- The moving rod of an electric cylinder. It carries the thrust from the piston to the rod fitting.
- Datum: the front end face. The fitting seats here, with a stub M26 x 1.5, 26 mm long.
- The piston seats on the rear face, 386 mm behind the datum. Its tail reaches 22 mm in: first a pilot of 27.46 mm, 6 mm long, then M27 x 1.5. The joint must be locked against turning.
- Outside, the rod slides through a 32 mm dry bush and a rubber wiper. The last 15 mm at the rear never reach the bush.
- Inside, it passes over a ball screw's support ring of 23.6 mm.
- Load: 3,002 N, push and pull. Dusty air.
- Our lathe takes work up to 300 mm long.
- 400 a year.

A dry bush and a wiper want a hard, smooth surface. Hollow piston rod in C45 is sold chromed and ground to 32 f7 with a 24 mm bore, so only the ends need work. At 386 mm it is too long for the lathe; the mill bores and threads it.

- **Front:** M26 x 1.5, 27.5 mm deep, with an outside chamfer of 0.8 mm that opens the wiper.
- **Rear:** a 27.5 mm register, 6.5 mm deep, centres the piston; the M27 thread lies beyond it.
- **Lock:** an M3 hole crosses the register 3 mm from the end, in the length that never meets the bush.

The thinnest wall is at that register. Less the M3 hole it has about 202 mm², so 3,002 N gives 15 MPa. The 24 mm bore leaves the support ring 0.2 mm a side.

The part in build123d (millimetres):

```python
"""Rod 75."""

import math
from build123d import *

EDGE = 0.5  # broken edges and lead-ins
SMALL_EDGE = 0.3
PILOT_PLAY = 0.06  # off every spigot's diameter
SPIGOT_LENGTH = 5  # of cap and block in the barrel
FRONT_SQUASH, REAR_SQUASH = 3, 4  # the polyurethane stop rings give a third of their length before metal meets metal
SEAL_SEAT = 5
ROD_UNDERSIZE = 0.04  # hollow rod is sold hard-chromed, ground and polished to f7
ROD_LEAD_IN = 0.8  # for the wiper
ROD_PITCH, ROD_PILOT, ROD_SCREW = 1.5, 6, 3  # of the rod's two inside threads; length of the piston's pilot in it; the screw that locks it there
PISTON_BODY, PISTON_PLAY = 40, 0.8
MAGNET_AT = 31.5
SLIDER_GAP = 0.3
NUT_FLANGE, NUT_ANGLES = 10, (45, 90, 135, 225, 270, 315)  # ball nut with the flange of DIN 69051 form B, of the make that has its grease port in a flat
RETAINER_NOSE = 2
RETAINER_PROUD = 3
SWITCH_OFFSET = 5  # beyond the magnet at each end of the stroke: a switch trips just past that end, and stays tripped up to the stop ring


class Frame:
    """The sizes of one frame: the first of each pair is frame 75, the second frame 56."""

    def __init__(f, column):
        def pick(*pair):
            return pair[column]

        # Caps and barrel
        f.width, f.corner = pick(75, 56), pick(6.5, 5)
        f.cap_length = pick(39, 28)  # front cap and bearing block alike
        # Frame 75 takes the flanges and feet of ISO 15552, size 63 (boss 45 d11, M8 on 56.5); frame 56 lies between two ISO sizes and takes the maker's own
        f.boss, f.boss_length = pick(44.85, 35.85), pick(14, 10)
        f.bolt, f.bolt_square = pick(8, 6), pick(56.5, 42)
        f.sleeve_head, f.sleeve_shank, f.sleeve_socket = pick(20, 15), pick(35, 25), pick(4, 3)
        f.sleeve_sunk = 1
        f.barrel, f.barrel_corner, f.barrel_length = pick(74, 55), pick(10, 8), pick(380, 278)
        f.barrel_thread = pick(20, 16)
        f.bore, f.seat = pick(63, 45), pick(68, 49)  # the profile is ordered with its bore to H11
        f.track, f.track_floor = pick(10, 9), pick(33.5, 24)  # anti-rotation grooves in the bore
        f.slot_at = pick(18.5, 14)
        f.plug_head, f.plug_hole, f.plug_length = pick(19, 14), pick(16, 11), pick(4.5, 4)
        f.breather_at, f.breather_flats, f.breather_height = pick(29, 21), pick(9, 7), pick(5, 4)
        f.breather, f.breather_thread = pick(6, 5), pick(8, 7)

        # Rod and its guide
        f.stroke = pick(300, 200)
        f.spare = pick(8, 7)  # from each end of the stroke to its stop ring; full speed with the payload going down takes 7.3 and 5.5 to stop
        f.rod, f.rod_out = pick(32, 25), pick(37, 27)
        f.rod_bore = pick(24, 17)
        f.fitting_length, f.flats, f.flats_length = pick(19, 14), pick(27, 21), pick(9, 7)
        f.eye, f.eye_pitch, f.eye_depth = pick(16, 12), pick(1.5, 1.25), pick(20, 14)  # takes a male rod end to ISO 12240-4
        f.stub, f.stub_length = pick(26, 20), pick(26, 18)  # the fitting's thread in the rod
        f.tail, f.tail_length, f.tail_bore = pick(27, 20), pick(22, 17), pick(21, 14)  # the piston's; short, but the peak thrust shears it by only 5 MPa
        f.wiper, f.wiper_length = pick(40, 32), 5
        f.bush, f.bush_length = pick(36, 28), pick(30, 20)  # wrapped bush to ISO 3547, in an H7 seat
        f.front_ring, f.front_ring_bore = pick(56, 42), pick(47, 35)

        # Piston, ball screw and bearings
        f.nose, f.nose_length, f.vent = pick(42, 30), pick(6, 4), pick(3, 2)
        f.slider_floor = pick(27.5, 19.5)
        f.air_hole, f.air_hole_at = 3.8, pick(24.5, 17)  # through the piston
        f.screw = pick(20, 12)
        f.nut, f.nut_length, f.nut_flange, f.nut_flats = pick(36, 24), pick(48, 42), pick(58, 40), pick(44, 30)
        f.nut_circle, f.nut_screw, f.nut_screw_length = pick(47, 32), pick(6, 4), pick(20, 18)
        f.tip, f.tip_groove, f.clip, f.support_length = pick(12, 8), pick(11.5, 7.6), pick(1, 0.8), pick(10, 6)  # DIN 471
        f.support_flute = pick(6, 3)
        f.rear_ring, f.throat = pick(35, 24), pick(24, 16)  # the ring's bore is that of the wall behind it
        f.journal, f.bearing, f.bearing_width = pick(15, 8), pick(35, 22), pick(11, 7)  # 7202 B and 708 A; the journals lie under the raceways' roots of 17 and 9.9
        f.abutment = pick(29, 17.5)  # bore of the nose that clamps the outer rings
        f.spacer, f.spacer_length = pick(20, 14), pick(10, 9)
        f.shaft_seal = pick(28, 22)
        f.retainer, f.retainer_circle = pick(54, 42), pick(44, 34)
        f.retainer_screw, f.retainer_screw_length = pick(4, 3), pick(12, 10)
        f.locknut, f.locknut_width, f.locknut_screw = pick(25, 16), pick(8, 7), pick(4, 3)  # M15 x 1 and M8 x 1
        f.drive, f.drive_at, f.drive_length = pick(12, 6), pick(12.5, 11), pick(28, 11)  # from the block's rear face
        f.kit_efficiency, f.idle = pick(0.97, 1), pick(0.25, 0.12)  # of belt or coupling; N m that the preloaded nut, the bearings and the lips drag

        # Servo motor, from its flange's face rearward
        f.motor, f.motor_flat, f.motor_flute = pick(66, 50), pick(21, 15), pick(8, 7)
        f.motor_ear, f.motor_flange, f.motor_stator = pick(8, 6), pick(24, 17), pick(100, 73)
        f.motor_shield, f.motor_brake, f.motor_length = pick(110, 81), pick(153, 113), pick(196, 145)
        f.motor_square, f.rim_screw_at = pick(67.5, 55), pick(18, 13.5)
        # Servo flanges and shaft ends as in IEC 60072: pilot 60, circle 75, shaft 14 x 30 (70 class); pilot 40, circle 63, shaft 9 x 20 (55 class)
        f.motor_circle, f.motor_screw, f.motor_screw_length = pick(75, 63), pick(5, 4), pick(20, 16)
        f.tie, f.tie_at = pick(3, 2.5), pick((29, 16), (22.2, 11))
        f.power_at, f.signal_at = pick(84, 63), pick(172, 129)
        f.elbow, f.elbow_foot, f.elbow_height, f.elbow_reach = pick(22, 16.5), pick(26, 20), pick(28, 21), pick(35, 26)
        f.motor_pilot, f.shaft, f.shaft_length = pick(60, 40), pick(14, 9), pick(30, 20)
        f.motor_bore, f.rotor, f.end_turns = pick(58, 44), pick(35, 26), pick(9, 7)
        f.motor_journal, f.motor_bearing, f.motor_bearing_width = pick(15, 10), pick(32, 22), pick(9, 6)  # 6002 and 6900
        f.motor_bearing_at = pick(5, 4)
        f.brake_length, f.brake_plate = pick(20, 15), pick(4, 3)
        f.board_at = f.motor_brake + pick(10, 8)
        f.lead_hole, f.power_lead, f.thin_lead = pick(13, 10), pick(3, 2), pick(1.5, 1.2)
        f.watts, f.torque, f.brake_torque = pick(600, 300), pick(1.91, 0.95), pick(3, 1.5)  # N m

        # Stations along the cylinder, from the front cap's face, with the rod retracted
        f.barrel_end = f.cap_length + f.barrel_length
        f.block_end = f.barrel_end + f.cap_length
        f.cap_end = f.cap_length + SPIGOT_LENGTH
        f.piston_at = f.cap_end + FRONT_SQUASH + f.spare + f.stroke
        f.nut_at = f.piston_at + PISTON_BODY
        f.rear_ring_proud = f.nut_screw + REAR_SQUASH  # the heads of the nut's screws stay clear of the block
        f.well_floor = f.nut_at + NUT_FLANGE + f.spare + f.rear_ring_proud
        f.rod_length = f.rod_out + f.piston_at - f.nose_length
        f.locknut_at = f.block_end + RETAINER_PROUD
        f.bearings_end = f.locknut_at - f.spacer_length
        f.bearings_at = f.bearings_end - 2 * f.bearing_width  # the ball screw's shoulder
        f.screw_tip = f.cap_end - f.nose_length - f.tail_length - EDGE  # where the ball thread ends
        f.home_switch = f.piston_at + MAGNET_AT + SWITCH_OFFSET
        f.end_switch = f.piston_at + MAGNET_AT - f.stroke - SWITCH_OFFSET
        f.shaft_seal_at = f.locknut_at - SEAL_SEAT
        f.bush_at = f.wiper_length - f.boss_length + 2

        # Sizes and patterns that follow
        f.spigot = f.seat - PILOT_PLAY
        f.piston = f.bore - PISTON_PLAY
        f.recess = f.nose + 2  # room ahead of the piston's nose at full stroke
        f.well = f.nut_flange + 2  # takes the nut's flange and its screws at the other end
        f.register = f.tail + 0.5  # the rod's bore on the piston's pilot
        f.pocket_floor = PISTON_BODY + NUT_FLANGE - f.nut_length - 1
        f.sleeve_seat = f.sleeve_head + f.sleeve_sunk
        f.slider_height = f.track_floor - SLIDER_GAP - f.slider_floor
        f.retainer_length = f.spacer_length - RETAINER_NOSE
        f.retainer_sunk = f.retainer_screw + EDGE
        f.bolts = grid(f.bolt_square, f.bolt_square)
        f.nut_holes = polar(f.nut_circle, NUT_ANGLES)
        f.retainer_holes = polar(f.retainer_circle, (45, 135, 225, 315))
        f.motor_holes = polar(f.motor_circle, (45, 135, 225, 315))
        f.air_holes = polar(2 * f.air_hole_at, (0, 180))
        f.support = f.rod_bore - 0.4
        f.support_flutes = polar(f.support + f.support_flute / 2, (45, 135, 225, 315))
        a, b = f.tie_at
        f.ties = [(a, b), (-b, a), (-a, -b), (b, -a)]


def grid(across, up):
    return [(-across / 2, -up / 2), (across / 2, -up / 2), (across / 2, up / 2), (-across / 2, up / 2)]


def polar(circle, angles):
    return [(circle / 2 * math.cos(math.radians(a)), circle / 2 * math.sin(math.radians(a))) for a in angles]


F75, F56 = Frame(0), Frame(1)
HIGH = (Align.CENTER, Align.CENTER, Align.MAX)


def contour(*corners):
    """Points (radius, z) of a closed turned contour through corners (diameter, z) or (diameter, z, chamfer)."""
    spots = [Vector(c[0] / 2, c[1]) for c in corners]
    points = []
    for k, corner in enumerate(corners):
        if len(corner) == 2:
            points.append(spots[k])
        else:
            points += [spots[k] + (near - spots[k]).normalized() * corner[2] for near in (spots[k - 1], spots[(k + 1) % len(spots)])]
    return [(round(p.X, 4), round(p.Y, 4)) for p in points]


def half_section(points):
    """The sketch that a turned piece is revolved from."""
    with BuildSketch(Plane.XZ) as section:
        with BuildLine():
            Polyline(*points, close=True)
        make_face()
    return section.sketch


def on_top(y, z):
    """A place on a face that looks up; its z axis points out of the metal."""
    return Location((0, y, z), (-90, 0, 0))


def rod_thread(length):
    """Depth of the rod's thread for a stub of that length, and of the bore that it is cut in."""
    return length + ROD_PITCH, length + 3 * ROD_PITCH


def rod_contour(f):
    """Only the ends are machined: the fitting screws into the front, the piston into the rear."""
    skin, end, front_core, rear_core = f.rod - ROD_UNDERSIZE, f.rod_length, f.stub - ROD_PITCH, f.tail - ROD_PITCH
    (thread, bored), (rear_thread, rear_bored), register = rod_thread(f.stub_length), rod_thread(f.tail_length), ROD_PILOT + EDGE
    return contour((f.stub, 0, EDGE), (skin, 0, ROD_LEAD_IN), (skin, end, SMALL_EDGE), (f.register, end, SMALL_EDGE), (f.register, end - register), (f.tail, end - register),
                   (f.tail, end - rear_thread), (rear_core, end - rear_thread), (rear_core, end - rear_bored), (f.rod_bore, end - rear_bored),
                   (f.rod_bore, bored), (front_core, bored), (front_core, thread), (f.stub, thread))


a, b = F75, F56
f = a

with BuildPart() as rod:
    revolve(half_section(rod_contour(f)), Axis.Z)
    with Locations(on_top(f.rod / 2, f.rod_length - ROD_PILOT / 2)):  # for the lock screw, which never reaches the bush
        Cylinder(ROD_SCREW / 2, f.rod / 2, align=HIGH, mode=Mode.SUBTRACT)

result = rod.part
```
